- Carries an automatic screwdriver up and down on a robot's tool. 20 a year.
- Datum: the screwdriver's axis, and the middle of the guide carriage for height.
- Behind: a miniature carriage, 32 wide and 58 high, its face 49 mm behind the axis, with four M3 threads at ±12.5 both ways.
- In front: two clamps hold the screwdriver, 35 above and 35 below the middle. Each has two M5 threads at ±27, and is 68 wide.
- Drive: an air cylinder's rod comes from above, 38 mm to the side and 6 mm in front of the carriage's face. Its M6 thread is 12 long and starts 64 above the middle.
- Loads: 120 N from the rod, 4 N m from the screw, 2 kg of screwdriver.
- Every gram counts toward the arm's load.

Carriage, rod and clamps lie close behind one another, so a flat plate joins them: 6061-T6, 80 x 112 x 12, laser-cut and drilled in a jig.

The rod sets the thickness. It pushes 6 mm in front of the carriage, exactly the middle of a 12 mm plate, and its M6 thread goes into the top edge with 3 mm of metal on either side. A thinner plate would need a separate lug.

The outline isn't symmetrical. It ends 34 mm to one side, level with the clamps, and 46 mm to the other, to take the rod at 38. Pushing there twists the carriage with only 120 N x 0.038 m = 4.6 N m.

The clamps' screws come from behind. At ±27 their heads clear the 32 mm carriage; the clamps go on before the slide is fitted. The carriage's four screws come from the front.

CAD program (FreeCAD, mm):

```python
"""Driver slide. Z is up and -Y to the front; the screwdriver's axis lies at x = 0, y = -75, and the middle of the carriage at z = -84."""

import FreeCAD as App
import Part
from FreeCAD import Vector

Y, Z = Vector(0, 1, 0), Vector(0, 0, 1)
PITCH = {3: 0.5, 4: 0.7, 5: 0.8, 6: 1, 8: 1.25, 10: 1.5, 12: 1.75, 16: 2}  # ISO 261, coarse
CLEARANCE = {3: 3.4, 4: 4.5, 5: 5.5, 6: 6.6, 8: 9, 10: 11, 12: 13.5, 16: 17.5}  # ISO 273, medium


def pm(size, middle=0):
    return middle - size, middle + size


CARRIAGE_Z = -84
SLIDE_Y = -26
SLIDE_T = 12
SLIDE_Z = (-132, -20)
CARRIAGE_BOLTS = [(x, z) for x in pm(12.5) for z in pm(12.5, CARRIAGE_Z)]
CLAMPS = (-49, -119)
CLAMP_BOLTS = [(x, z) for x in pm(27) for z in CLAMPS]
CYLINDER_AT = Vector(38, SLIDE_Y - SLIDE_T / 2, 50)


def block(xs, ys, zs, r):
    """A box between limits; r rounds the edges along Y."""
    box = Part.makeBox(xs[1] - xs[0], ys[1] - ys[0], zs[1] - zs[0], Vector(xs[0], ys[0], zs[0]))
    return box.makeFillet(r, [e for e in box.Edges if e.BoundBox.YLength > (ys[1] - ys[0]) / 2])


def clear(d, places):
    """Clearance holes through the slide."""
    return [Part.makeCylinder(CLEARANCE[d] / 2, SLIDE_T + 1, Vector(x, SLIDE_Y - SLIDE_T - 0.5, z), Y) for x, z in places]


def tap(d, length, at):
    """A tapped hole down from a point, blind with the tap drill's point."""
    pitch = PITCH[d]
    core, end = round(d - pitch, 1), -length - 2 * pitch
    thread = Part.makeCylinder(d / 2, 0.5 - end, at + Z * end)
    drill = Part.makeCylinder(core / 2, 2 * pitch, at + Z * (end - 2 * pitch))
    point = Part.makeCone(0, core / 2, 0.3 * core, at + Z * (end - 2 * pitch - 0.3 * core))
    return thread.multiFuse([drill, point])


ROD_END = Vector(CYLINDER_AT.x, CYLINDER_AT.y, SLIDE_Z[1])

part = block((-34, 46), (SLIDE_Y - SLIDE_T, SLIDE_Y), SLIDE_Z, 3)
part = part.cut(clear(3, CARRIAGE_BOLTS))
part = part.cut(clear(5, CLAMP_BOLTS))
part = part.cut(tap(6, 12, ROD_END))

result = part.removeSplitter()
Part.show(result)
```
